- Guides one of the two rods of a small air cylinder. There is one at each end of the tube, 62.5 mm apart between centres.
- The rod is steel, ground to 15.9 mm and then hard chromed.
- It sits in an aluminium collar, in a pocket 19 mm H7 and 5 mm deep from the collar's inner face.
- The piston lands on that inner face and must touch the collar alone.
- Nothing else may be needed to hold it in the pocket.
- Side load: 10 N at the rod tip, 84 mm outside the front bush's centre. Sliding speed up to 500 mm/s.
- Greased once at assembly, never again.
- 6,000 a year.

The front bush carries the most: 10 × (84.25 + 62.5)/62.5 = 23.5 N. Over 16 mm and the 3.9 mm left between the chamfers, that is 0.38 MPa, light work for greased phosphor bronze.

It is 4.5 mm long in a 5 mm pocket, so it sits 0.5 mm below the face where the piston lands. The outside is 19.06 mm h7. Against the H7 pocket that gives 0.018 to 0.060 mm of interference, which holds the bush without glue or a ring.

The bore is made at 16 mm. The chrome on the rod and the closing of the pressed bush take up about half of the 0.1 mm play.

I turn it from bronze tube with both diameters in one chucking, so they are concentric. All four edges have 0.3 mm chamfers, which start the press fit and lead the rod in.

The part in CadQuery (millimetres):

```python
"""Bush."""

import cadquery as cq

EDGE = 0.3  # lead-in on bores and spigots
BUSH_SEAT_D, BUSH_SEAT_L, BUSH_PRESS = 19, 5, 0.06
BUSH_SUNK = 0.5  # under the collar's inner face, so that the piston lands on the collar alone
BUSH_L = BUSH_SEAT_L - BUSH_SUNK
ROD_D = 16

result = (
    cq.Workplane("XY")
    .circle((BUSH_SEAT_D + BUSH_PRESS) / 2)
    .circle(ROD_D / 2)
    .extrude(BUSH_L)
    .edges("%CIRCLE")
    .chamfer(EDGE)
)
```
